Two of these stand upright on the turning base plate of a demolition robot and carry its arm between them, so 120 are needed a year. With x forward from the slew axis and z up from the base plate, each holds three welded pin bosses with 50 mm spigots: a cylinder's foot at x = -80, z = 65; the arm's foot at x = 140, z = 55; and a second cylinder's foot at x = 335, z = 45. The first cylinder pushes with 134 kN and the second with 81 kN, so the arm's foot can see up to 215 kN, all shared by the pair; two 28 mm hoses must also cross from side to side between the first two pins, under the swinging arm, with two 17 mm hoses and a 10 mm one beside them through the left cheek and two 6 mm cables through the right, and the base plate offers x = -320 to 390 to stand on.

Each cheek takes half of the 215 kN at the arm's foot. On a 50 mm spigot in 19 mm plate that is 107,500 / (50 × 19) = 113 MPa of bearing pressure, comfortable for S355. The plate is laser cut and stays flat.

The outline wraps each boss with an eye: 58 mm radius at the first cylinder, 68 mm at the arm and 47 mm at the second cylinder. The straight foot runs from x = -210 to 383, which gives a 593 mm weld to the base.

The hoses and cables pass through a slot 104 mm long and 64 mm high with 30 mm corner radii, which leaves room for a rubber edging. It lies where the metal is easiest to spare: 38 mm remain above it, 28 mm to the rear boss hole and 38 mm to the arm's.

Boss holes are 50.3 mm, loose enough to drop the spigots in before welding. The pin bores are finished in line afterwards.

The model, in OpenSCAD:

```openscad
// Turret cheek. x runs forward from the slew axis and y up from the ground, with the base plate's top at y = 836.7; the thickness runs along z.

$fn = 192;

T13 = 12.7;
T19 = 19.05;
WELD_PLAY = 0.3;
BOSS_SPIGOT = 50;
CHEEK_SLOT = [104, 64, 30];  // length, height, corner radius
CHEEK_SLOT_AT = [25, 890];
PEDESTAL_TOP = 731;
RING_H = 55;
SLEW_SEAT_T = 22;
TURRET_SEAT_T = 16;
RING_Z = PEDESTAL_TOP + SLEW_SEAT_T;
TURRET_Z = RING_Z + RING_H + TURRET_SEAT_T + T13;
ARM_1_FOOT = [140, 892];
CYLINDER_1_FOOT = [-80, 902];
CYLINDER_2_FOOT = [335, 882];

TURRET_PINS = [CYLINDER_1_FOOT, ARM_1_FOOT, CYLINDER_2_FOOT];
eps = 0.1;

// A node of an outline that wraps round a pin.
module eye(centre, radius) {
    translate(centre) circle(r = radius);
}

module outline() {
    intersection() {
        hull() {
            polygon([[-210, TURRET_Z], [383, TURRET_Z], [-210, TURRET_Z + 20]]);
            eye(CYLINDER_2_FOOT, 47);
            eye(ARM_1_FOOT, 68);
            eye(CYLINDER_1_FOOT, 58);
        }
        // The larger eyes reach below the base plate's top, so the foot is cut flat.
        translate([-300, TURRET_Z]) square([800, 200]);
    }
}

module rounded_rectangle(length, height, radius) {
    offset(r = radius)
        square([length - 2 * radius, height - 2 * radius], center = true);
}

// Through holes along z.
module holes(d, centres) {
    for (centre = centres)
        translate([centre[0], centre[1], -eps])
            cylinder(d = d, h = T19 + 2 * eps);
}

difference() {
    linear_extrude(height = T19)
        difference() {
            outline();
            translate(CHEEK_SLOT_AT)
                rounded_rectangle(CHEEK_SLOT[0], CHEEK_SLOT[1], CHEEK_SLOT[2]);
        }
    holes(BOSS_SPIGOT + WELD_PLAY, TURRET_PINS);
}
```
